This is the outer side of a walking robot's lower leg, and it carries the drive that pitches the foot. Heights are from the ankle axis. The reducer there has a 107 mm flange, a pilot 67 mm across and 2 mm high, and eight M5 threads on a 96 mm circle; the drive's peak is 126 N m. The reducer's input shaft runs in a flanged bearing in the plate, 19 mm across and 6 mm wide with a flange of 22 by 1.5 mm, and in a second bearing in a cap on the plate's outer face. Six of the M5 screws go through cap and plate, and two 4 mm dowels on the same circle, level with the axis, centre the cap. A 1.5 mm thick O-ring lies between the pilot's end and the plate. The motor's axis is 163 mm up, on a 7 mm thick oval slide that moves 3 mm, and an M5 belt guide stands 92 mm up and 18 mm in front. Cross-members to the inner side meet the plate at 133 and 191 mm. The thigh ends in a disc of 57 mm radius about the knee, 270 mm up, in the same plane. One plate goes on each leg, two a year, in a dry laboratory.

The thigh's disc comes down to 213 mm above the ankle, so I end the plate at 200. From there it is 56 mm wide, and it flares through hollows of 40 mm radius into a 57 mm radius round the reducer. It is 10 mm of 7075, milled from both sides.

For the left leg the plate is turned round, which swaps front and rear. A second M5 hole, mirrored, takes the belt guide there, so one program makes both.

The weak place is the pocket for the motor's slide. Counting only the full-thickness strips beside it, 126 N m gives about 35 MPa. The upper cross-member takes two M5 screws and two dowels 23 mm apart, the lower one two M4. Eleven flutes, 0.3 mm deep, cross the face, the top edge is rounded to 4 mm, and one spare M3 hole is left free.

CAD program (FreeCAD, mm):

```python
"""Shank plate. Carries the ankle pitch drive; it begins below the thigh's disc.

The origin is on the knee axis, with z up, so the ankle axis is at z = -270. As drawn, for the right leg, -x is the front and +y points outward.
"""

import math
import FreeCAD as App
import Part
from FreeCAD import Vector

Y = Vector(0, 1, 0)
SHANK = 270
CLEARANCE = {2: 2.4, 2.5: 2.9, 3: 3.4, 4: 4.5, 5: 5.5, 6: 6.6, 8: 9}
COUNTERBORE = {2.5: 5, 3: 6.5, 4: 8, 5: 9.5, 6: 11, 8: 14}
FLUSH_HEAD = 2.24  # ISO 10642: head over thread diameter
LEAD_IN = 0.5
PILOT_PLAY = 0.04
DOWEL_D = 4
DOWEL_FIT = 0.02

GEAR_PILOT_D, GEAR_CIRCLE, GEAR_BOLT, GEAR_HOLES = 67, 96, 5, 8
GEAR_PILOT = 2
O_RING = 1.5
O_RING_SQUEEZE = 0.35
PILOT_RECESS = GEAR_PILOT + O_RING - O_RING_SQUEEZE
MOTOR_SHAFT = 6
BEARING_OUTSIDE, BEARING_FLANGE = 19, (22, 1.5)  # flanged, so that its seat is bored in line with the gear's
SEAT_FREE = 0.01
PLATE = 10
IDLER_STUD = 5
SLIDE_THICK, SLIDE_FLOOR, SLIDE_RADIUS, SLIDE_SCREWS, SLIDE_EAR, SLIDE_TRAVEL, SLIDE_PLAY = 7, 4, 16, 16, 4, (-1, 2), 0.4
SLIDE_SCREW_D = 4

PITCH_FACE = 79
LEG_DISC = 57
SHANK_TOP, SHANK_HALF_WIDTH, SHANK_FLARE, SHANK_ROUNDING = -70, 28, (71, -190, -40), 4
SHANK_FLUTES, FLUTE_Z, FLUTE_PITCH, FLUTE_WIDTH, FLUTE_DEPTH = 11, -122, 7, 3, 0.3
SPARE_D = 3
SHANK_SPARE = (0, -208)
ANKLE_MOTOR_Z, ANKLE_IDLER = -107, (-18, -178)  # the idler only guides this belt; the motor's slide tightens it
BRIDGE_Z = -79
BRIDGE_DOWELS = 23
SHANK_WEB_Z = -137


def on_plate(x, z):
    return Vector(x, PITCH_FACE, z)


def ring(circle, angles):
    """Points on a bolt circle round the ankle axis, with angles from +z towards +x."""
    return [on_plate(circle / 2 * math.sin(math.radians(a)), -SHANK + circle / 2 * math.cos(math.radians(a))) for a in angles]


def wrap(*rounds):
    """The face inside a taut line that runs anticlockwise round circles (x, z, r): r = 0 is a corner, r < 0 a hollow."""
    following_rounds = rounds[1:] + rounds[:1]
    runs = []
    for (x0, z0, r0), (x1, z1, r1) in zip(rounds, following_rounds):
        angle = math.atan2(z1 - z0, x1 - x0) - math.acos((r0 - r1) / math.hypot(x1 - x0, z1 - z0))
        normal = Vector(math.cos(angle), 0, math.sin(angle))
        runs.append((angle, Vector(x0, 0, z0) + normal * r0, Vector(x1, 0, z1) + normal * r1))
    edges = []
    for (angle, start, end), (onward, following, _), (x, z, r) in zip(runs, runs[1:] + runs[:1], following_rounds):
        edges.append(Part.LineSegment(start, end).toShape())
        if r:
            turn = (onward - angle) % math.tau - (math.tau if r < 0 else 0)
            middle = angle + turn / 2
            through = Vector(x + r * math.cos(middle), 0, z + r * math.sin(middle))
            edges.append(Part.Arc(end, through, following).toShape())
    return Part.Face(Part.Wire(edges))


def slab(outline, start, end):
    """Extrudes an outline along y."""
    return outline.translated(Vector(0, start, 0)).extrude(Vector(0, end - start, 0))


def hole(points, way, d, depth, lead=0, start=0):
    """Holes that go in against way, from start below each point."""
    tools = []
    for p in points:
        mouth = p - way * start
        tools.append(Part.makeCylinder(d / 2, depth, mouth, way * -1))
        if lead:
            tools.append(Part.makeCone(d / 2 + lead, d / 2, lead, mouth, way * -1))
    return tools


def slide_seat():
    """The pocket for a motor's slide, the slots for its screws, and the hole for the shaft."""
    near, far = [ANKLE_MOTOR_Z + travel for travel in SLIDE_TRAVEL]
    body, ear = SLIDE_RADIUS + SLIDE_PLAY, SLIDE_EAR + SLIDE_PLAY
    floor = PITCH_FACE - SLIDE_FLOOR
    pocket = wrap(
        (-SLIDE_SCREWS, near, ear), (0, near, body), (SLIDE_SCREWS, near, ear),
        (SLIDE_SCREWS, far, ear), (0, far, body), (-SLIDE_SCREWS, far, ear),
    )
    tools = [slab(pocket, floor - SLIDE_THICK, floor)]
    for x in (-SLIDE_SCREWS, SLIDE_SCREWS):
        slot = wrap(*[(x, z, CLEARANCE[SLIDE_SCREW_D] / 2) for z in (near, far)])
        tools.append(slab(slot, floor, PITCH_FACE))
    return tools + hole([Vector(0, floor, (near + far) / 2)], -Y, MOTOR_SHAFT + 4, SLIDE_FLOOR)


def drive_seat():
    """All that a plate needs for a belt drive: the gear's pilot, the input bearing, flange holes, the cap's dowels, the motor's seat and the idler's hole."""
    origin = on_plate(0, -SHANK)
    every = [(k + 0.5) * 360 / GEAR_HOLES for k in range(GEAR_HOLES)]
    tools = hole([origin - Y * PLATE], -Y, GEAR_PILOT_D + PILOT_PLAY, PILOT_RECESS, LEAD_IN)
    # the countersunk screws that hold the gear to its plate until the cap is on
    tools += hole(ring(GEAR_CIRCLE, (every[0], every[-1])), Y, CLEARANCE[GEAR_BOLT], PLATE, (FLUSH_HEAD * GEAR_BOLT - CLEARANCE[GEAR_BOLT]) / 2)
    tools += hole([origin], Y, BEARING_FLANGE[0] + 0.5, BEARING_FLANGE[1])
    tools += hole([origin], Y, BEARING_OUTSIDE + SEAT_FREE, PLATE, LEAD_IN, BEARING_FLANGE[1])
    tools += hole(ring(GEAR_CIRCLE, every[1:-1]), Y, CLEARANCE[GEAR_BOLT], PLATE)
    tools += hole(ring(GEAR_CIRCLE, [s * 2 * 360 / GEAR_HOLES for s in (-1, 1)]), Y, DOWEL_D - DOWEL_FIT, PLATE)
    tools += slide_seat()
    tools += hole([on_plate(*ANKLE_IDLER)], Y, IDLER_STUD, PLATE)
    return tools


x, z, r = SHANK_FLARE
outline = wrap((SHANK_HALF_WIDTH, SHANK_TOP, 0), (-SHANK_HALF_WIDTH, SHANK_TOP, 0), (-x, z, r), (0, -SHANK, LEG_DISC), (x, z, r))
plate = slab(outline, PITCH_FACE - PLATE, PITCH_FACE)
top_edge = [e for e in plate.Edges if e.CenterOfMass.z > SHANK_TOP - 1e-3 and e.CenterOfMass.y > PITCH_FACE - 1e-3]
plate = plate.makeFillet(SHANK_ROUNDING, top_edge)

tools = []
for k in range(SHANK_FLUTES):
    corner = Vector(-LEG_DISC, PITCH_FACE - FLUTE_DEPTH, FLUTE_Z - k * FLUTE_PITCH - FLUTE_WIDTH / 2)
    tools.append(Part.makeBox(2 * LEG_DISC, 2 * FLUTE_DEPTH, FLUTE_WIDTH, corner))
tools += drive_seat()
tools += hole([on_plate(-ANKLE_IDLER[0], ANKLE_IDLER[1])], Y, IDLER_STUD, PLATE)  # for the idler, when the plate serves the other leg
tools += hole([on_plate(*SHANK_SPARE)], Y, SPARE_D, PLATE)
for height, d, sunk in ((BRIDGE_Z, 5, 5), (SHANK_WEB_Z, 4, 4)):
    points = [on_plate(side, height) for side in (-21, 21)]
    tools += hole(points, Y, CLEARANCE[d], PLATE)
    tools += hole(points, Y, COUNTERBORE[d], sunk)
tools += hole([on_plate(s * BRIDGE_DOWELS / 2, BRIDGE_Z) for s in (-1, 1)], Y, DOWEL_D - DOWEL_FIT, PLATE)

for tool in tools:
    plate = plate.cut(tool)

result = plate.removeSplitter()
Part.show(result)
```
